Design the small gear on the motor shaft of a phone gimbal's pan drive. Distances run down the shaft from the motor's mounting face. The 5 mm shaft is round for the first 4 mm, then has two flats 3 mm apart down to its end at 10. From 8.6 on, that end runs in a plastic steady. The mating gear is acetal, fixed, with 30 teeth of module 0.6 at 20 degrees; it lies from 4.2 to 8.0, with its axis 13.6 mm away, and the motor must turn twice as fast as the body. The motor gives up to 30 mN m and runs both ways at up to 14 rpm, indoors. There must be no play between gear and shaft. The yearly need is 100,000.

Half of 30 teeth is 15, with a pitch diameter of 9 mm. PA6 is a good partner for acetal, since unlike plastics wear each other less than like ones. The gear is injection moulded.

It is 4.4 long and sits against the end of the flats, from 4.0 to 8.4. That covers the mating teeth by 0.2 at one end and 0.4 at the other, and leaves 0.2 to the steady, which therefore also keeps the pinion from working off the shaft.

The bore follows the shaft but is 0.06 tighter, both across the round and across the flats, so it presses on without play and the flats carry the torque. Between the bore's round and the tooth roots 1.28 mm remains. The tooth force is 30/4.5 = 6.7 N, or 6.7/(3.8 × 0.6 × 0.29) = 10 MPa at the root. A 0.3 chamfer at both ends of the bore eases pressing, whichever way round it is picked up.

The part in FreeCAD (millimetres):

```python
"""Pinion. Pressed onto the flats of the motor's shaft. z = 0 is its end next to the steady, 8.4 from the motor's mounting face; z runs up toward the motor"""

import math
import FreeCAD as App
import Part
from FreeCAD import Vector

MODULE = 0.6
PINION_TEETH = 15
BACKLASH = 0.1
PINION_FACE = 4.4
SHAFT_D = 5
SHAFT_FLATS = 3


def involute(teeth):
    """The outline of a spur gear with 20 degree teeth; one tooth points along +x."""
    pitch = MODULE * teeth / 2
    base, tip, root = pitch * math.cos(math.radians(20)), pitch + MODULE, pitch - 1.25 * MODULE
    unwound = lambda r: math.sqrt(max((r / base) ** 2 - 1, 0)) - math.acos(min(base / r, 1))
    half = lambda r: (math.pi * MODULE - BACKLASH) / (4 * pitch) + unwound(pitch) - unwound(r)
    at = lambda r, a: Vector(r * math.cos(a), r * math.sin(a), 0)
    foot = max(base, root + 0.1)
    edges = []
    for k in range(teeth):
        middle, step = 2 * math.pi * k / teeth, 2 * math.pi / teeth
        low = [at(r, middle - half(r)) for r in (root, foot, pitch, tip)]
        high = [at(r, middle + half(r)) for r in (root, foot, pitch, tip)]
        edges += [
            Part.LineSegment(low[0], low[1]).toShape(),
            Part.Arc(low[1], low[2], low[3]).toShape(),
            Part.LineSegment(low[3], high[3]).toShape(),
            Part.Arc(high[3], high[2], high[1]).toShape(),
            Part.LineSegment(high[1], high[0]).toShape(),
            Part.LineSegment(high[0], at(root, middle + step - half(root))).toShape(),
        ]
    return Part.Face(Part.Wire(edges))


def shaft_flats(length, tight=0.0):
    width = SHAFT_FLATS - tight
    shaft = Part.makeCylinder((SHAFT_D - tight) / 2, length)
    return shaft.common(Part.makeBox(width, SHAFT_D, length, Vector(-width / 2, -SHAFT_D / 2, 0)))


outline = involute(PINION_TEETH).rotated(Vector(0, 0, 0), Vector(0, 0, 1), -90)
pinion = outline.extrude(Vector(0, 0, PINION_FACE))
pinion = pinion.cut(shaft_flats(PINION_FACE, 0.06))
for end in (0, PINION_FACE):
    rim = [
        e for e in pinion.Edges
        if abs(e.CenterOfMass.z - end) < 0.01
        and math.hypot(e.CenterOfMass.x, e.CenterOfMass.y) < SHAFT_D / 2
    ]
    pinion = pinion.makeChamfer(0.3, rim)

result = pinion
Part.show(result)
```
